Keep a radio's edge and sharp solder joints off a soft lithium battery: that is this cover's job, in a wrist-worn box.

Datum: box centre, X to the thumb, Y to the fingers.
- The battery's pocket is open from X -9 to 17.2 and Y -30.5 to 7.7, with 1.6 mm walls. The cover rests on them; the radio is 1.6 mm above.
- The left wall has two catches with slots 5.6 wide and 1.3 high, at Y -22 and 2.
- A boss at (20.6, -15) takes an ST2.2 screw. The box's side wall is at X 25.
- Behind Y -21.3 a corner boss begins at X 17.2.
- Two 1.4 mm battery leads rise at X -1.8 and 0.8, Y -26.5. Two 0.7 mm sensor leads, 1.8 apart, rise at X -8.7, Y -7.5.

It must come off with a screwdriver. Ten a year.

Only 1.6 mm is free under the radio, so the cover is a flat plate of 1 mm, which leaves 0.6. PLA printed flat suits ten a year, and the smooth face from the print bed lies toward the cells.

Two tongues, 5 mm wide, reach 1.4 mm into the catches and hold the left side. An ear with a 2.5 mm hole takes the one screw on the right. The plate is laid on 1.6 mm to the right and slid home. For that it narrows to X 15.3 beside the corner boss: shifted, it reaches 16.9 and still passes. The ear, shifted, ends at 24.7, just inside the side wall.

The leads must already be in place, so the openings are notches, open at the edge. The one for the battery leads is 7.6 mm wide and 5.2 deep, with room for the slide. The one for the sensor leads is 4.2 mm wide and about 1 deep.

The part in build123d (millimetres):

```python
"""Battery cover. It is laid on the pocket's walls and slid one wall's thickness into the catches."""

from build123d import *

BOX_L = 67
WALL = 3
BAY_W = 34.4  # between the corner bosses, under the lid
PLAY = 0.3
LEAD_IN = 0.4
BOARD_L = 42
LEAD_D = 1.4
BATTERY_SIZE = (25, 37, 12.5)  # two 602535 pouch cells
POCKET_WALL = 1.6
POCKET_PLAY = 0.6
COVER_T, COVER_PLAY = 1, 0.2
CATCHES = (-22, 2)
TONGUE = 5
EAR_AT, EAR_SIZE = (20.6, -15), (5, 6)  # and one screw holds its ear
EAR_CLEAR = 2.5
LEAD_NOTCH = (-1.3, 7.6, 5.2)  # in the cover's rear edge, for the battery's leads: middle, width, depth
PROBE_SIZE, PROBE_Y = (0.5, 3.6, 11), -7.5  # its film thermistor, taped to the battery's side
PROBE_LEAD = 0.7
POCKET = [size + 2 * POCKET_PLAY for size in BATTERY_SIZE[:2]]
POCKET_AT = ((BAY_W - POCKET[0]) / 2, WALL + (POCKET[1] - BOX_L) / 2)
POCKET_LEFT, POCKET_FRONT = POCKET_AT[0] - POCKET[0] / 2, POCKET_AT[1] + POCKET[1] / 2

left, rear, bay = POCKET_LEFT + COVER_PLAY, WALL + PLAY - BOX_L / 2, -BOARD_L / 2
right, narrow, front = BAY_W / 2 + POCKET_WALL, BAY_W / 2 - POCKET_WALL - PLAY, POCKET_FRONT + POCKET_WALL
with BuildPart() as cover:
    with BuildSketch():
        Polygon((left, rear), (narrow, rear), (narrow, bay), (right, bay), (right, front), (left, front), align=None)
        with Locations([(left, y) for y in CATCHES]):
            RectangleRounded(2 * POCKET_WALL, TONGUE, 2 * LEAD_IN)
        with Locations(EAR_AT):
            RectangleRounded(*EAR_SIZE, LEAD_IN)
            Circle(EAR_CLEAR / 2, mode=Mode.SUBTRACT)
        with Locations((LEAD_NOTCH[0], rear)):
            RectangleRounded(LEAD_NOTCH[1], 2 * LEAD_NOTCH[2], LEAD_D, mode=Mode.SUBTRACT)
        with Locations((left, PROBE_Y)):
            RectangleRounded(3 * PROBE_LEAD, PROBE_SIZE[1] + 2 * PLAY, LEAD_IN, mode=Mode.SUBTRACT)
    extrude(amount=COVER_T)

result = cover.part
```
